An aluminium piston in a pneumatic actuator must not touch its aluminium cylinder. A bearing ring round the piston's head keeps them apart.

Diameters are about the piston's axis:
- cylinder bore 200 mm, honed and anodised;
- piston land 199 mm;
- groove floor 196.5 mm, groove width 8.3 mm.

The ring slides up to 70 mm a stroke in grease and takes up to 8.4 kN sideways. It is fitted by hand over the land, and must not seize or close up between -20 and +80 C. It doesn't seal. With two in each actuator, 4,000 are needed a year.

Sideways load over the projected area gives 8,400 / (200 x 8) = 5.3 MPa, which greased acetal carries. It also runs quietly against the anodised bore and can be moulded to size.

The ring is 8 mm wide and 1.6 mm thick. On the groove floor it measures 199.7 mm outside, so it has 0.3 mm of play in the bore and stands 0.35 mm proud of the metal land.

It has to pass over a land 2.5 mm larger than its groove, so it is split and springs open. The split also takes up the heat. From 20 to 80 C acetal of this length grows by about 4 mm, and the gap is 8.6 mm, so the ends never meet and force the ring outward.

The part in CadQuery (millimetres):

```python
"""Guide band."""

from math import radians
import cadquery as cq

BORE_D = 200
BUSH_PLAY = 0.3
SPLIT_ANGLE = 5  # the gap of a split ring stays open at 80 C
BAND_W = 8
BAND_T = 1.6


def band_floor_r(seat_d, thickness):
    return (seat_d - BUSH_PLAY) / 2 - thickness


inner = band_floor_r(BORE_D, BAND_T)
ring = cq.Workplane("XY").circle(inner + BAND_T).circle(inner).extrude(BAND_W)
gap = (
    cq.Workplane("XY")
    .center(inner, 0)
    .rect(4 * BAND_T, inner * radians(SPLIT_ANGLE))
    .extrude(BAND_W)
)

result = ring.cut(gap)
```
